The front of a robot's equipment deck overhangs its column and needs support from the base plate.

- Datum: the base plate's top face. The deck's underside is 149 above it and parallel.
- Both plates have a 5.5 hole on the support's axis. The base plate is 4 thick, the deck 3.
- It is fastened by M5 screws, 12 long from below, with threadlocker, and 10 long from above, without. The deck must come off without loosening the lower screw.
- The deck carries a motor driver of 0.4 kg here, and a hand may press on the shell above with 100 N.
- Cables pass close by, so no sharp edges.
- Dry, indoors. 120 a year.

Load doesn't size this part; the threads do. A round bar of 6061, 12 across, leaves 3.5 of wall round an M5 thread. As a strut 149 long it would buckle only near 23 kN, by Johnson's formula as it is too stocky for Euler's, against some 100 N.

It is turned from bar: sawn, faced to 149, then drilled and tapped from both ends. Facing matters most, as the length sets the deck's height and square ends keep the pillar upright.

Each thread is 11 deep. The lower screw enters by 12 - 4 = 8 and the upper by 10 - 3 = 7, so neither reaches the bottom. Undoing the upper screw also tries to turn the round pillar off the lower one; the threadlocker there holds it, so the deck comes off alone. Both rims have a 0.5 chamfer, for the cables. A steel bar would be no better here and nearly three times as heavy.

CAD program (build123d, mm):

```python
"""Deck pillar."""

from build123d import *

WALL = 3  # formed shells
RIM = dict(z0=81, z1=186, half=255, lean=9.5, reach=12, rise=12)
LEDGE_Z = RIM["z1"]
PLATE = 3
TAP_DRILL = {3: 2.5, 4: 3.3, 5: 4.2, 6: 5.0}
BASE_Z = 27
BASE_T = 4
BASE_TOP = BASE_Z + BASE_T
DECK_TOP = LEDGE_Z - WALL
DECK_Z = DECK_TOP - PLATE
PILLAR_D = 12
ON = (Align.CENTER, Align.CENTER, Align.MIN)
UNDER = (Align.CENTER, Align.CENTER, Align.MAX)


def holes(points, d, plane=Plane.XY, deep=None):
    """Drills the piece in hand at the points of a plane: right through, or so deep under the plane."""
    reach = deep or 2000
    with Locations(*[plane.location * Pos(x, y) for x, y in points]):
        Cylinder(d / 2, reach, align=UNDER if deep else Align.CENTER, mode=Mode.SUBTRACT)


def tapped(points, size, plane, deep):
    """Blind threads, drilled three pitches deeper."""
    holes(points, size, plane, deep)
    holes(points, TAP_DRILL[size], plane, deep + 3 * (size - TAP_DRILL[size]))


PILLAR_L, END_TAP, EDGE = DECK_Z - BASE_TOP, 11, 0.5

with BuildPart() as pillar:
    Cylinder(PILLAR_D / 2, PILLAR_L, align=ON)
    chamfer(pillar.edges().filter_by(GeomType.CIRCLE), EDGE)
    tapped([(0, 0)], 5, Plane.XY.offset(PILLAR_L), END_TAP)
    tapped([(0, 0)], 5, -Plane.XY, END_TAP)

result = pillar.part
```
